When a punch sticks, a pair of arms must drag the press-die slide back. Design one arm that fits both sides, 1,000 a year. Its datum is the roller axis on the slide's flank, with x along the arm. The flank has a pocket at x = -16.5, 12 mm wide and 33 mm long across the arm, with 2 mm of free depth above a key. There are M5 threads in it 10.5 mm either side of the centre line and an M6 thread at x = 18. A bought track roller, 19 mm across with an M8 stud 20 mm long, belongs at x = 51, on the inner side. Its shoulder must lie 6 mm inside the flank's plane, where a driver blade passes 7 mm inside. The pull reaches 6.2 kN, within 5° of the arm's length. Outside the flank there is 18 mm of room.

The pull runs almost along the arm, so a straight bar does the job: C45 flat, milled to 86 × 36 mm and 15 mm thick, 21 mm at the track roller's pad, and oiled. The flat must start thicker than 21 mm.

Friction under three small screws shouldn't be all that holds 6.2 kN. A boss 11.92 mm wide and 2 mm high fits the 12 mm pocket. It locates the arm, carries the pull into the slide and clamps the key beneath it. Two M5 screws pass through the boss, and one M6 screw sits at x = 18.

At the other end a 6 mm pad brings the track roller inwards and stays 1 mm clear of the driver blade. The stud's nut sits in a counterbore 19 mm wide, for a socket, and 10 mm deep; the stud ends 1 mm below the outer face. Everything is symmetrical about the centre line, so the arm turned over serves the other side.

CAD program (CadQuery, mm):

```python
"""Arm. Origin on the roller axis, z = 0 on the slider's flank. Turned over, it serves the other side."""

import cadquery as cq

CLEAR = {5: 5.5, 6: 6.6, 8: 9, 10: 11, 12: 13.5}
CBORE = {5: 10, 6: 11, 8: 14, 10: 17}
arm_x = (-23, 63)
arm_w = 36
arm_t = 15
arm_clip, tip_clip = 3, 10
pad_l, pad_h = 24, 6
follower_x, arm_screw_x, key_x, key_pitch = 51, 18, -16.5, 21
arm_cbore, key_cbore, nut_bore_d, nut_bore = 6.5, 13, 19, 10
key_slot_w = 12
boss_h = 2
boss_w = key_slot_w - 0.08
stud_d = 8

plan = (
    cq.Workplane("XY", origin=(arm_x[0], 0, 0))
    .box(arm_x[1] - arm_x[0], arm_w, arm_t, centered=(False, True, False))
    .edges("|Z").edges("<X").chamfer(arm_clip)
    .edges("|Z").edges(">X").chamfer(tip_clip)
)

pad = (
    cq.Workplane("XY", origin=(follower_x, 0, -pad_h))
    .box(pad_l, arm_w, pad_h, centered=(True, True, False))
    .edges("|Z").chamfer(tip_clip)
)

boss = (
    cq.Workplane("XY", origin=(key_x, 0, 0))
    .slot2D(key_pitch + boss_w, boss_w, 90)
    .extrude(-boss_h)
)

arm = (
    plan.union(pad).union(boss)
    .faces(">Z").workplane(origin=(0, 0, arm_t))
    .pushPoints([(follower_x, 0)])
    .cboreHole(stud_d, nut_bore_d, nut_bore)
    .pushPoints([(arm_screw_x, 0)])
    .cboreHole(CLEAR[6], CBORE[6], arm_cbore)
    .pushPoints([(key_x, -key_pitch / 2), (key_x, key_pitch / 2)])
    .cboreHole(CLEAR[5], CBORE[5], key_cbore)
)

result = arm
```
